- Four of these hold the two side covers of a driverless vehicle, two per cover: 800 a year.
- Measure from the cover's outer face (y 0, inward positive) and the top of the aluminium plate it is held to (z 0).
- Cover: flat, upright steel sheet, 1.5 mm thick, about 1 kg with its top edge. It is painted after this part has been joined to it.
- Plate: begins at y 11 and has an M5 thread at y 26.
- The cover goes on sideways, and a driver reaches the screw from above.
- Seams to the next covers are only 1.5 mm wide and have to be evened out at assembly.
- A 14 mm cable loom runs past with its centre at y 41 and its underside 5 mm above the plate.
- Load: the cover's weight and knocks from passing carts.

An angle does this. I laser-cut it from 2 mm DC01, the same steel as the cover, so it welds and paints with it, and give it one bend with a 2 mm inside radius.

The upright leg is 20 mm high. The bend takes up its lowest 4 mm, and the rest lies flat on the inside of the cover, which gives two 16 mm edges to weld. The foot reaches to y 34, 8 mm past the screw, and ends where the loom begins. At 16 mm wide it leaves almost 5 mm of steel on each side of the hole.

The hole is 6.5 mm for an M5 screw. That lets the cover shift by 0.75 mm each way, half a seam's width, before it is tightened, so holes in the plate need no special accuracy.

CAD program (build123d, mm):

```python
"""Cover foot."""

from build123d import *

COVER_T = 1.5
FOOT_HOLE = 26
CLEAR = {3: 3.4, 4: 4.5, 5: 5.5, 6: 6.6, 8: 9}
CUT = Mode.SUBTRACT


def rod(d, z0, z1, points=((0, 0),), plane=Plane.XY, mode=Mode.ADD):
    with BuildSketch(plane.offset(z0)) as sketch:
        with Locations(*points):
            Circle(d / 2)
    extrude(sketch.sketch, amount=z1 - z0, dir=plane.z_dir, mode=mode)


def holes(d, z0, z1, points=((0, 0),), plane=Plane.XY):
    rod(d, z0, z1, points, plane, CUT)


def folded(line, thickness, start, end, plane=Plane.YZ, radius=None):
    """Sheet bent along a centre line that is drawn on a plane; the inside radius is one thickness unless given."""
    with BuildSketch(plane.offset(start)) as sketch:
        with BuildLine() as path:
            FilletPolyline(*line, radius=(radius or thickness) + thickness / 2)
        trace(path.line.edges(), line_width=thickness)
    extrude(sketch.sketch, amount=end - start, dir=plane.z_dir)


with BuildPart() as foot:
    folded([(FOOT_HOLE + 8, 1), (COVER_T + 1, 1), (COVER_T + 1, 20)], 2, -8, 8)
    holes(CLEAR[5] + 1, 0, 2, [(0, FOOT_HOLE)])

result = foot.part
```
